- Sits in the mouth of a fire nozzle and shapes the stream into a ring.
- Datum: the nozzle's end face; "ahead" is downstream.
- Nozzle bore: 68 mm, flaring from 8 mm behind the datum to 96 mm at the datum.
- Stem: 16 mm bar on the axis, ending 11 mm behind the datum, with an M8 thread in its end.
- A sleeve of 100.4 mm bore slides past outside, up to 25 mm forward; keep clear of it.
- Duty: 40 L/s at 8 bar. The water may push with 0.8 × π/4 × 68² = 2.9 kN.
- Dirty water at 40 m/s.
- Needed: 120 a year.

Flow sets the gap. At 8 bar water leaves at 40 m/s, so 40 L/s needs 1000 mm². A cone of 60° half-angle, parallel to the nozzle's flare, leaves a 4.95 mm slot: π × 65.5 × 4.95 = 1020 mm². That is 2% in hand for losses, so the flow must be tested.

The cone starts at 24 mm diameter, 15 mm behind the datum, and ends in an 88 mm rim. Between the rim and the sleeve 1835 mm² stays open, so the slot alone meters the water.

It is turned from 6061-T6 and hard-anodised against grit. A 16.1 mm pocket, 4 mm deep, centres it on the stem. One M8 screw holds it through a 10 mm floor; 2.9 kN on 36.6 mm² is 79 MPa. The head lies sunk in the front face, out of the stream.

The model, in CadQuery:

```python
"""Baffle. z points downstream, and the nozzle's end face lies at z = 286."""

import cadquery as cq

CLEAR = {3: 3.4, 4: 4.5, 5: 5.5, 6: 6.6, 8: 9, 10: 11, 12: 13.5, 16: 17.5}
STEM_D = 16
STEM_END = 275
BAFFLE_SEAT = 285
BAFFLE_END = 299


baffle = (
    cq.Workplane("XZ")
    .polyline([
        (STEM_D / 2 + 0.05, STEM_END - 4),
        (12, STEM_END - 4),
        (44, STEM_END + 14.5),
        (44, BAFFLE_END - 1),
        (44 - 1, BAFFLE_END),
        (7, BAFFLE_END),
        (7, BAFFLE_SEAT),
        (CLEAR[8] / 2, BAFFLE_SEAT),
        (CLEAR[8] / 2, STEM_END),
        (STEM_D / 2 + 0.05, STEM_END),
    ])
    .close()
    .revolve(360, (0, 0), (0, 1))
)

result = baffle
```
